A light classroom robot drives on desks and hard floors, and this part gives its wheel grip. The axle must run 17.2 mm above the floor. Measured from the wheel's inner face, the plastic rim has a 28.6 mm flange from 0 to 1.1 mm, a seat 27.6 mm across up to 8.0 mm, and another 28.6 mm flange up to 10 mm, which is fitted after this part. It passes up to 0.037 N m from the rim to the floor without creeping round, carries 25 N when a child leans on the robot, and the chassis is 2.5 mm from the wheel's inner face. We use 40,000 a year.

Natural rubber grips smooth floors and can be stretched over the rim by hand, so the tyre needs no adhesive. It is 10 mm wide to match the rim. The axle height needs 34.4 mm across on the rim, so the tyre is moulded at 33.7 mm. The seat pushes the bore out by 0.4 mm all round and the rubber thins by only about 0.05 mm, so the tread rises by 0.35 mm. A tyre moulded at 34.4 mm would be 35.1 mm across once fitted, and the axle would run 0.34 mm too high.

The bore is moulded at 26.8 mm, 3 % under its seat. With a modulus of about 3 MPa, the 30 mm² section pulls round the rim with roughly 2.2 N, which presses on the seat with 2π x 2.2 = 14 N. At a friction of 0.5 that holds 7 N, against the 37/13.8 = 2.7 N that stall asks for.

The inner part of the section sits between the flanges, and the rubber steps out over them with 0.05 mm of clearance as moulded and more once stretched, so the tyre can't walk off sideways. Six fine grooves run round the tread, with 48 notches on each shoulder. The grooves would lock the tyre in a plain two-part mould, so two side segments form them.

The part in CadQuery (millimetres):

```python
"""Tyre."""

import cadquery as cq

TYRE_D, TYRE_W, TYRE_SHOULDER = 34.4, 10.0, 1.3  # across as fitted on the rim
TYRE_SWELL = 0.35  # the tread rises by this on the rim, so it is drawn as moulded, 33.7 across
GROOVES, GROOVE_PITCH, GROOVE_W, GROOVE_DEPTH = 6, 1.05, 0.5, 0.3
NOTCHES, NOTCH_W, NOTCH_DEPTH, NOTCH_REACH = 48, 0.7, 0.35, 1.7
SIDE_RING_R, SIDE_RING_W, SIDE_RING_DEPTH = 15.05, 0.4, 0.15
SEAT_D, TYRE_STRETCH = 27.6, 0.4  # the tyre's bore is drawn as moulded, 3 % under its seat
RIM_D = 28.6
FLANGE_T = 1.1
BARREL_W = 8.0


def row(count, pitch):
    return [(k - (count - 1) / 2) * pitch for k in range(count)]


outer, seat, rebate = TYRE_D / 2 - TYRE_SWELL, SEAT_D / 2 - TYRE_STRETCH, RIM_D / 2 + 0.05

section = (
    cq.Workplane("XZ")
    .moveTo(rebate, 0)
    .lineTo(outer - TYRE_SHOULDER, 0)
    .tangentArcPoint((outer, TYRE_SHOULDER), relative=False)
)
for z in row(GROOVES, GROOVE_PITCH):
    middle = TYRE_W / 2 + z
    section = (
        section.lineTo(outer, middle - GROOVE_W / 2)
        .lineTo(outer - GROOVE_DEPTH, middle - GROOVE_W / 4)
        .lineTo(outer - GROOVE_DEPTH, middle + GROOVE_W / 4)
        .lineTo(outer, middle + GROOVE_W / 2)
    )
tyre = (
    section.lineTo(outer, TYRE_W - TYRE_SHOULDER)
    .tangentArcPoint((outer - TYRE_SHOULDER, TYRE_W), relative=False)
    .lineTo(rebate, TYRE_W)
    .lineTo(rebate, BARREL_W)
    .lineTo(seat, BARREL_W)
    .lineTo(seat, FLANGE_T)
    .lineTo(rebate, FLANGE_T)
    .close()
    .revolve(360, (0, 0), (0, 1))
)

# A fine ring in each sidewall
rings = (
    cq.Workplane("XZ")
    .pushPoints([(SIDE_RING_R, 0), (SIDE_RING_R, TYRE_W)])
    .rect(SIDE_RING_W, 2 * SIDE_RING_DEPTH)
    .revolve(360, (0, 0), (0, 1))
)
tyre = tyre.cut(rings)

# A row of notches on each shoulder
for face, way in ((0, 1), (TYRE_W, -1)):
    notches = (
        cq.Workplane("XY", origin=(0, 0, face))
        .polarArray(outer, 0, 360, NOTCHES)
        .rect(2 * NOTCH_DEPTH, NOTCH_W)
        .extrude(way * NOTCH_REACH)
    )
    tyre = tyre.cut(notches)

result = tyre
```
